Design the shaft that turns a car's wiper arm; a module has two, so 60,000 are made a year. Measure z from the arm-side face of its 4 mm steel drive lever, which has a 13 mm hole and fills z = 0 to 4. The arm needs a serrated 1:3 cone, 14 mm at z = -17 and 11.5 mm at z = -24.5, then an M10 x 1.25 thread to about z = -35. A plastic water shield hooks two barbs, on a 13.3 mm circle, between z = -11 and -13.5. The shaft runs in 12 mm bushes at z = 7.5 to 19.5 and 55.5 to 67.5. At z = 69.6 it must hold for good a 1.5 mm thick end washer with an 8.2 mm hole. A rod pulls sideways at z = -11 with 530 N in a normal stall and 2.3 kN at worst, when the torque to the arm reaches 146 Nm. Rain and salt reach the arm end.

The steps in diameter suit cold heading from 23MnB4 wire, with the thread and shield groove rolled, the cone serrated and the journal ground to 11.9 mm. The missing 0.1 mm leaves running play once the shaft is plated and the bushes are pressed in.

A 17 mm collar seats against the lever, and a 12.8 mm step centres it in the hole. A 2 mm fillet weld round the collar carries the torque; this steel has to be preheated for it. Torque goes from lever to cone without passing through the journal, which only bends: 2.3 kN x 24.5 mm to the middle of the near bush is 56 Nm, or 340 MPa. The groove is 13.2 mm across and sees 320 MPa of shear at 146 Nm. That equals 560 MPa of tension, more than the soft wire's strength of about 500 MPa. So the shaft must be quenched and tempered to class 8.8, which yields at 640 MPa, after heading and rolling and before the journal is ground.

At the far end an 8 mm shank passes through the end washer and is riveted over to a 13 mm head. At class 8.8 the head would be liable to crack as it spreads, so after tempering this shank alone is softened again by induction, before the journal is ground. The washer rests on a ledge of 47 mm².

The part in OpenSCAD (millimetres):

```openscad
/*
Pivot shaft, built on the brief's z.

BARREL_LOW, BARREL_TOP, LEVER_LOW and END_WASHER_Z are heights about z = 35.
*/

$fn = 96;

BARREL_LOW = -30;
BARREL_TOP = 33;
JOURNAL_D = 12;
PLAY = 0.1;  // half of the play is left after plating and pressing the bushes in
WAVE_GAP = 0.6;
THRUST_T = 1;
END_WASHER_T = 1.5;
// riveted orbitally
RIVET_D = 8;
RIVET_HEAD_D = 13;
RIVET_HEAD_H = 1.6;
LEVER_T = 4;
LEVER_LOW = BARREL_LOW - THRUST_T - LEVER_T;
END_WASHER_Z = BARREL_TOP + THRUST_T + WAVE_GAP;
HUB_D = 12.8;
HUB_L = 2;
COLLAR_D = 17;
COLLAR_T = 2.5;
SHANK_D = 14;
CATCH_D = 13.2;
CATCH_LOW = -13.5;
CATCH_TOP = -11;
TAPER = 1 / 3;
// the arm's seat; its serration is rolled on the whole cone and drawn plain
CONE_TOP = -17;
CONE_LOW = -24.5;
CONE_D = SHANK_D - TAPER * (CONE_TOP - CONE_LOW);
// M10 x 1.25 for the arm's nut
SHAFT_TIP = -35;
ARM_THREAD = 10;
ARM_PITCH = 1.25;

SHOULDER = END_WASHER_Z - LEVER_LOW;
SHAFT_TOP = SHOULDER + END_WASHER_T;
EPS = 0.01;

// Arc of radius r that rounds the outer corner p between a and b, counterclockwise.
function fillet(a, p, b, r, steps = 12) =
    let (
        from = atan2(p[1] - a[1], p[0] - a[0]) - 90,
        to = atan2(b[1] - p[1], b[0] - p[0]) - 90,
        mid = (from + to) / 2,
        centre = p - r / cos((to - from) / 2) * [cos(mid), sin(mid)]
    )
    [for (i = [0:steps])
        let (t = from + (to - from) * i / steps)
        centre + r * [cos(t), sin(t)]];

// A rivet head that stands on height z.
module rivet_head(head_d, high, z) {
    r = head_d / 2;
    rim = [r, high / 2];
    crown = [r / 3, high];
    translate([0, 0, z])
        rotate_extrude()
            polygon([
                [0, 0],
                [r, 0],
                each fillet([r, 0], rim, crown, 0.6),
                each fillet(rim, crown, [0, high], 6),
                [0, high]
            ]);
}

// Corners [r, z] of the pivot shaft, from its threaded tip to its rivet end,
// which reaches into the rivet head by EPS.
function shaft_contour(journal_d) =
    let (
        blank = ARM_THREAD / 2 - 0.325 * ARM_PITCH,
        run_out = CONE_LOW - ARM_PITCH,
        top = SHAFT_TOP + EPS,
        seat = HUB_D / 2,
        rivet = RIVET_D / 2,
        thread = [
            [ARM_THREAD / 2, SHAFT_TIP + 1],
            [ARM_THREAD / 2, run_out],
            [blank, run_out]
        ],
        groove = [
            [SHANK_D / 2, CATCH_LOW],
            [CATCH_D / 2, CATCH_LOW],
            [CATCH_D / 2, CATCH_TOP],
            [SHANK_D / 2, CATCH_TOP]
        ]
    )
    [
        [0, SHAFT_TIP],
        [blank - 0.5, SHAFT_TIP],
        [blank, SHAFT_TIP + 0.5],
        each thread,
        [blank, CONE_LOW],
        [CONE_D / 2, CONE_LOW],
        [SHANK_D / 2, CONE_TOP],
        each groove,
        [SHANK_D / 2, -COLLAR_T],
        [COLLAR_D / 2 - 0.3, -COLLAR_T],
        [COLLAR_D / 2, 0.3 - COLLAR_T],
        [COLLAR_D / 2, 0],
        [seat, 0],
        [seat, HUB_L - 0.5],
        [journal_d / 2, HUB_L],
        [journal_d / 2, SHOULDER - 1],
        [journal_d / 2 - 0.3, SHOULDER],
        [rivet, SHOULDER],
        [rivet, top],
        [0, top]
    ];

module shaft() {
    union() {
        rotate_extrude()
            polygon(shaft_contour(JOURNAL_D - PLAY));
        rivet_head(RIVET_HEAD_D, RIVET_HEAD_H, SHAFT_TOP);
    }
}

shaft();
```
